Housing of a solenoid directional valve for oil; 20,000 a year. Datum: middle of the port face, x along the spool.

- Port face ISO 4401-03: M5 x 50 socket screws at (-20.25, ±15.5) and (20.25, ±16.25), reaching 8 mm into the subplate. P (1.25, -10.4), T (1.25, 10.4), A (-7.55, 0), B (9.95, 0), each sealed by a 9.25 x 1.78 ring.
- Spool 12 across, its middle at x = 1.25, lands 6.5 wide at ±8.75 from there. At rest they overlap the A and B galleries by 1 mm per edge. T serves both outer ends.
- Spring washers reaching 7.3 from the axis rest on shoulders 45.5 apart.
- Each end takes an M19 x 1 spigot 9 long, with a 15.54 x 2.62 ring on a 16.2 neck.
- On top: M3 at (-30.5, 18.6) and (30.5, -18.6), M4 at (0, -13).
- 160 bar, 157 at T; 30 L/min.
- Next valve at 50 mm pitch.

T has to reach both ends of the spool past the P, A and B galleries. A cored passage does this without plugged drillings, so the body is sand-cast in grey iron. An arch 11 wide and 5.6 high joins the two tank galleries, and a riser brings it round the back to T. Its 4.6 mm roof bears 15.7 × 11² / (2 × 4.6²) = 45 MPa.

The other three galleries are turned from the bore, 18 across and 4.5 wide: the 6.5 mm lands less 1 mm of overlap at each edge. The 12 mm bore is honed, with a 12.8 mouth that leads the spool in. The shoulders lie outside that mouth, in chambers 18 across.

At 46 mm high with 4 mm counterbores, the body leaves 8 mm of each M5 x 50 screw for the subplate. At 46 mm wide it clears the next valve. Port recesses 1.35 deep squeeze the 1.78 rings by 24%. The end seats, 20.3 across, squeeze theirs by 22%.

The model, in CadQuery:

```python
"""Body. Its origin lies on the spool's axis, 23 mm above the middle of the port face."""

import cadquery as cq
from math import radians, tan

SIDES = (-1, 1)
BODY_L, BODY_W, BODY_H, BODY_EDGE = 70, 46, 46, 0.5
END, TOP = BODY_L / 2, BODY_H / 2
MARK, MARK_RIM, MARK_HIGH, MARK_Z = 9.5, 1.8, 0.6, 5.5  # square frame cast on the front
ISO_BOLTS = [(0, 0), (40.5, -0.75), (40.5, 31.75), (0, 31)]
ISO_PORTS = {"P": (21.5, 25.9), "A": (12.7, 15.5), "B": (30.2, 15.5), "T": (21.5, 5.1)}
MID_X, MID_Y = ISO_BOLTS[1][0] / 2, ISO_BOLTS[3][1] / 2
BOLTS = [(x - MID_X, MID_Y - y) for x, y in ISO_BOLTS]
PORTS = {name: (x - MID_X, MID_Y - y) for name, (x, y) in ISO_PORTS.items()}
BOLT_D, BOLT_HEAD_D, BOLT_HEAD_DEEP = 5.5, 9, 4  # for ISO 4762 M5x50
PORT_D, PORT_DEEP = 6.5, {"P": 25, "A": 14.7, "B": 14.7, "T": 12}
RECESS_D, RECESS_DEEP = 12.7, 1.35  # for O-rings AS568-012
POINT = 0.5 / tan(radians(59))  # length of a drill's point, in diameters
BORE_D, GALLERY_D, GALLERY_W, GALLERY_PITCH = 12, 18, 4.5, 8.75
CENTRE = PORTS["P"][0]  # galleries, seats and spool are symmetric about P, so that the spool works either way round
GALLERIES = [CENTRE + k * GALLERY_PITCH for k in (-1, 0, 1)]  # A, P, B
TANK_W, TANKS = 5.2, [CENTRE + s * 18 for s in SIDES]  # cored tank galleries
ARCH_R, ARCH_W, ARCH_H, ARCH_LEG, ARCH_BEND, ARCH_ROUND = 15.6, 11, 5.6, 5, 3, 2  # the cored arch is wide, since its pressure drop pushes the spool against the spring
RISER_W, RISER_ARC = 8, 155  # cored riser from T to the arch
SEAT, BORE_MOUTH, BORE_LEAD = 22.75, 12.8, 0.7  # shoulders for the spring washers, and the lead-in for the spool
END_THREAD, END_PITCH, END_THREAD_DEEP = 19, 1, 10  # M19x1 for pole and plug
SEAL_D = 20.3
SEAL_DEEP = 3.4
SEAL_MOUTH = 21.6
SEAL_LEAD = 1.5
BOX_SCREWS = [(s * 30.5, -s * 18.6) for s in SIDES]
EARTH = (0, -13)
TAPPED = [(BOX_SCREWS, 3, 2.5, 7, 9), ([EARTH], 4, 3.3, 8, 10.5)]  # places, thread, core, thread depth, drilled depth


def turned(points):
    """A round piece about z, from (diameter, z) points."""
    return (
        cq.Workplane("XZ")
        .polyline([(d / 2, z) for d, z in points])
        .close()
        .revolve(360, (0, 0, 0), (0, 1, 0))
    )


def pointed(d, depth):
    """A drilled hole with its point, from z = 0 upward."""
    return turned([(0, 0), (d, 0), (d, depth), (0, depth + POINT * d)])


def disc(x, d, width):
    """A gallery round the bore, centred on x."""
    return cq.Workplane("YZ", origin=(x - width / 2, 0, 0)).circle(d / 2).extrude(width)


def rounded(length, height, r):
    """A rectangle with rounded corners."""
    return cq.Sketch().rect(length, height).vertices().fillet(r)


def tank_passage():
    """Both tank galleries, the arch that joins them, and the riser that comes round the back from port T."""
    span = TANKS[1] - TANKS[0]
    inside = (
        cq.Workplane("XY", origin=(CENTRE, 0, 0))
        .box(span - ARCH_LEG, ARCH_W, 2 * ARCH_R - ARCH_H)
        .edges("|Y")
        .fillet(ARCH_BEND)
    )
    passage = (
        cq.Workplane("XY", origin=(CENTRE, 0, 0))
        .box(span + ARCH_LEG, ARCH_W, 2 * ARCH_R + ARCH_H)
        .edges("|Y")
        .fillet(ARCH_BEND + ARCH_LEG)
        .cut(inside)
        .faces("|Y")
        .edges()
        .fillet(ARCH_ROUND)
        .intersect(cq.Workplane("XY").box(BODY_L, BODY_W, TOP, centered=(True, True, False)))
    )
    for x in TANKS:
        passage = passage.union(disc(x, GALLERY_D, TANK_W).edges("%CIRCLE").fillet(ARCH_ROUND))
    riser = (
        cq.Workplane("XZ", origin=(CENTRE, 0, ARCH_R))
        .placeSketch(rounded(RISER_W, ARCH_LEG, ARCH_ROUND))
        .revolve(RISER_ARC, (0, -ARCH_R, 0), (-1, -ARCH_R, 0))
    )
    return passage.union(riser)


def cast_mark():
    inner = MARK - 2 * MARK_RIM
    pocket = (
        cq.Workplane("ZX", origin=(0, -BODY_W / 2 - MARK_HIGH, MARK_Z))
        .placeSketch(rounded(inner, inner, 1))
        .extrude(MARK_HIGH, taper=30)
    )
    return (
        cq.Workplane("XZ", origin=(0, -BODY_W / 2, MARK_Z))
        .placeSketch(rounded(MARK, MARK, 1))
        .extrude(MARK_HIGH, taper=30)
        .cut(pocket)
    )


def chamber(side):
    """One end of the bore as it is turned, from the end face inward: O-ring seat, thread core, shoulder and lead-in."""
    core, seat = END_THREAD - END_PITCH, SEAT + side * CENTRE
    return [(d, side * x) for d, x in ((SEAL_MOUTH, END), (SEAL_D, END - SEAL_LEAD), (SEAL_D, END - SEAL_DEEP), (core, END - SEAL_DEEP), (core, seat), (BORE_MOUTH, seat), (BORE_D, seat - BORE_LEAD))]


bore = turned([(0, END), *chamber(1), *reversed(chamber(-1)), (0, -END)])
for z in (-END, END - END_THREAD_DEEP):
    bore = bore.union(cq.Workplane("XY", origin=(0, 0, z)).circle(END_THREAD / 2).extrude(END_THREAD_DEEP))

body = (
    cq.Workplane("XY")
    .box(BODY_L, BODY_W, BODY_H)
    .faces(">Z")
    .edges()
    .chamfer(BODY_EDGE)
    .union(cast_mark())
    .cut(tank_passage())
    .cut(bore.rotate((0, 0, 0), (0, 1, 0), 90))
)
for x in GALLERIES:
    body = body.cut(disc(x, GALLERY_D, GALLERY_W))
for name, (x, y) in PORTS.items():
    recess = cq.Workplane("XY", origin=(x, y, -TOP)).circle(RECESS_D / 2).extrude(RECESS_DEEP)
    body = body.cut(pointed(PORT_D, PORT_DEEP[name]).translate((x, y, -TOP))).cut(recess)
body = (
    body.faces(">Z")
    .workplane(origin=(0, 0, TOP))
    .pushPoints(BOLTS)
    .cboreHole(BOLT_D, BOLT_HEAD_D, BOLT_HEAD_DEEP)
)
for places, thread, core, thread_deep, deep in TAPPED:
    drilled = pointed(core, deep).rotate((0, 0, 0), (1, 0, 0), 180)
    for x, y in places:
        tapped = cq.Workplane("XY", origin=(x, y, TOP)).circle(thread / 2).extrude(-thread_deep)
        body = body.cut(drilled.translate((x, y, TOP))).cut(tapped)

result = body
```
